- Holds four suction cups under a vacuum unit on a robot arm that stacks cartons.
- Origin: the tool's axis.
- Above: the vacuum unit, 150 x 125 mm, with four M4 threads at (±60, ±47.5), reached through 12 mm spacers. Its hose port points down at (-62, -10).
- Cup holders: M16 x 1 bodies at (±65, -103) and (±150, 40), each held by two nuts 27 mm across flats.
- The cartons are 400 x 300 mm on top, and nothing may stand out beyond them.
- Load: 3.5 kg of carton. Take two cups carrying it all at 2 g, 34 N each.
- It counts against the arm's payload, so weight matters.
- Staff handle it daily.
- 300 a year.

Everything it carries bolts to one plane, so a flat plate is enough. It is cut by laser from 4 mm 5052 sheet, which needs no tool and lets the cup pattern change later.

The plate is 340 x 240 mm, so it stays inside the carton and leaves the nuts a full seat at the outer cups. Six windows take out about 12,600 mm², or 0.14 kg, and leave about 0.73 kg. They keep clear of the nuts.

The narrowest section beside the vacuum unit still has about 95 mm of sheet. A cup's 34 N at a lever of 90 mm, more than it has there, gives 3,060 / 253 mm³ = 12 MPa.

The holder holes are 16.5 mm, and one more of that size lets the hose through to the port. Two 5.5 mm holes lie at (±152, 0). Hands meet the edges, so they are broken by 0.4 mm on the mill before powder coating.

The model, in build123d:

```python
"""Gripper frame."""

from build123d import *

EDGE_BREAK = 0.4  # on cut edges that a hand meets
CLEAR = {2: 2.4, 2.5: 2.9, 3: 3.4, 4: 4.5, 5: 5.5, 6: 6.6, 8: 9}
PUMP_FEET = (120, 95)
FRAME_HOLES = ((-152, 0), (152, 0))
FRAME = (340, 240, 4)
FRAME_WINDOWS = (((146, -92), (92, -50), (146, -8)), ((126, 0), (90, -28), (90, 50), (126, 78)), ((142, 104), (84, 60), (84, 104)))
PLUNGERS = ((-65, -103), (-150, 40), (65, -103), (150, 40))
PUMP_PORT = (-62, -10)


def pump_feet(z):
    return [Pos(x * PUMP_FEET[0] / 2, y * PUMP_FEET[1] / 2, z) for x in (-1, 1) for y in (-1, 1)]


with BuildPart() as frame:
    with BuildSketch():
        RectangleRounded(*FRAME[:2], 6)
        for side in (-1, 1):
            for corners in FRAME_WINDOWS:
                with BuildSketch(mode=Mode.SUBTRACT) as window:
                    Polygon(*[(side * x, y) for x, y in corners], align=None)
                    fillet(window.vertices(), 3)
        with Locations(*PLUNGERS, PUMP_PORT):
            Circle(8.25, mode=Mode.SUBTRACT)
        with Locations(*FRAME_HOLES):
            Circle(CLEAR[5] / 2, mode=Mode.SUBTRACT)
    extrude(amount=FRAME[2])
    chamfer(frame.edges().filter_by(Plane.XY), EDGE_BREAK)
    with Locations(pump_feet(FRAME[2])):
        Hole(CLEAR[4] / 2)

result = frame.part
```
